The rotating lid of a drone's outrunner motor. It joins shaft, magnet-carrying ring and two folding blades. 12,000 a year.

- Heights are in mm above the upper bearing's top face.
- Bearing: the lid rests on its inner ring, 5.6 mm across.
- Shaft: 4.003 mm, reaching to 15; it must neither slip nor creep out.
- Steel ring: bore 44, outside 46, top edge at 4.3; bonded on and centred by the lid.
- Windings end at 1.5.
- Blades: each turns on a 5 mm steel sleeve, 6 mm long, standing at 7, 18.5 mm either side of the shaft, with an M3 screw through it. A common cover lies on the sleeves at 13.
- Each blade pulls outward with about 580 N at 8,000 rpm and lifts with 12.5 N. Motor torque is 0.54 N m.
- The lid must also draw cooling air through the windings.

Everything that spins is centred by this piece, so it is turned from 6061-T6. Turning gives the shaft hole, the ring's spigot and the blade seats round one axis.

The shaft hole is reamed to 3.98 mm for a press fit over 13 mm, and an M2.5 grub screw through the 10 mm hub backs it up. A 5.5 mm nose touches only the bearing's inner ring. The spigot is 43.96 mm across, which leaves 0.04 mm for adhesive in the ring.

The disc is 4.5 mm thick. It starts 1 mm above the windings, and its full depth is thread for the blade screws. The hub ends level with the sleeves, so the cover lies flat on all three and can share the blades' pull.

Eight channels, 5 mm wide, are milled in the top. Near the hub they go right through; further out they are 1.8 mm deep and open at the rim, so they throw air outward as they turn. None lies under a blade screw.

CAD program (CadQuery, mm):

```python
"""Bell. The rotor's lid; its radial channels draw air through the windings. The upper bearing's top face is at Z 25.5."""

import cadquery as cq

SIDES = (1, -1)
STEEL_SLEEVE = (5, 3.2, 6)  # a blade's pivot: outside, bore and length

BELL_UNDER, BELL_TOP, BLADE_R = 28, 32.5, 18.5
BELL_HUB_TOP = BELL_TOP + STEEL_SLEEVE[2]
BELL = [(0, 25.5), (5.5, 25.5), (5.5, 26.2), (9, BELL_UNDER), (43.4, BELL_UNDER), (43.96, 28.3), (43.96, 29.8), (46, 29.8), (46, 32), (45, BELL_TOP), (10, BELL_TOP), (10, BELL_HUB_TOP), (0, BELL_HUB_TOP)]
GRUB_Z = 35.5
FAN_ANGLES, FAN_W, FAN_DEPTH = [a + b for a in (36, 72, 108, 144) for b in (0, 180)], 5, 1.8

bell = (
    cq.Workplane("XZ")
    .polyline([(d / 2, z) for d, z in BELL])
    .close()
    .revolve(360, (0, 0, 0), (0, 1, 0))
)

for reach, depth in ((26, FAN_DEPTH), (17.5, 5)):
    channel = (
        cq.Workplane("XY", origin=(0, 0, BELL_TOP))
        .center((11 + reach) / 2, 0)
        .slot2D(reach - 11 + FAN_W, FAN_W)
        .extrude(-depth)
    )
    for angle in FAN_ANGLES:
        bell = bell.cut(channel.rotate((0, 0, 0), (0, 0, 1), angle))

shaft_bore = cq.Workplane("XY", origin=(0, 0, 25.5)).circle(3.98 / 2).extrude(BELL_HUB_TOP - 25.5)
blade_bores = (
    cq.Workplane("XY", origin=(0, 0, BELL_TOP))
    .pushPoints([(s * BLADE_R, 0) for s in SIDES])
    .circle(3 / 2)
    .extrude(BELL_UNDER - BELL_TOP)
)
grub_bore = cq.Workplane("XZ", origin=(0, 5, GRUB_Z)).circle(2.5 / 2).extrude(3.6)

result = bell.cut(shaft_bore).cut(blade_bores).cut(grub_bore)
```
